- Needed: 600 a year, to seal a round motor cover on the elbow of a robot arm.
- Elbow side: a flat rim 136 mm outside, with a bore of 124 mm. Four screw bosses, 13 mm across, stand on a 122 mm circle and reach into the bore. The first is at 50 degrees and the rest follow every 90. At 12 degrees the spot face of a cable clip, 16 mm across, cuts into the rim from inside, out to 64.3 mm from the centre.
- Cover side: a flat rim from 126 to 136 mm, and a boss 11.2 mm across at each M4 screw. A metal land on the cover's boss, 8 mm across and 1 mm high, bears on the elbow's boss and sets the gap between the rims.
- The joint swings with the arm but does not open in use.
- Coolant splash to IP65, 0 to 40 °C, with some grease inside.

The lands fix the gap at 1 mm whatever the screws' torque, so I need a seal that fills it with a light push. Closed-cell nitrile sponge of 1.5 mm is squeezed by a third, and stands both coolant and grease.

The band follows the cover's rim, from 126 to 136 mm, and is only 5 mm wide. At the clip's spot face 3.7 mm of that still lies on the elbow's rim. The screws lie further in, so a plain ring would pass them by with their holes breaking its inner edge. At each screw the foam therefore widens into an ear of 6.5 mm radius, which matches the boss. The 8.4 mm hole clears the land by 0.2 mm all round. Stuck to the elbow, as the ring is now planned, foam could still be trapped under the metal: die-cut sponge laid by hand can be out by more than that, and the cover's 4.5 mm holes let it shift 0.25 mm on the M4 screws. The ring must therefore be stuck to the cover instead, with its holes round the lands, so that the two move together. At least 2.3 mm of foam is left round the hole. On the inside the cover's smaller boss squeezes 1.4 mm of it, which has only to stop what creeps past the screw's head and the clamped land.

One stroke of a steel-rule die cuts it. An adhesive face holds it on the cover's rim while the cover is fitted.

The model, in CadQuery:

```python
"""Elbow motor gasket."""

import cadquery as cq

GASKET = 1.5
LAND = {3: 6.4, 4: 8}
ELBOW_R = 68

CUP_HOLES = (122 / 2, 50, 360, 4)  # radius, start angle, sweep, count

d = LAND[4] + 0.4
thick = GASKET

result = (
    cq.Workplane("XY")
    .circle(ELBOW_R)
    .circle(ELBOW_R - 5)
    .extrude(thick)
    # bosses around the bolt holes
    .polarArray(*CUP_HOLES)
    .circle(6.5)
    .extrude(thick)
    # bolt holes
    .faces(">Z")
    .workplane(origin=(0, 0, 0))
    .polarArray(*CUP_HOLES)
    .hole(d)
)
```
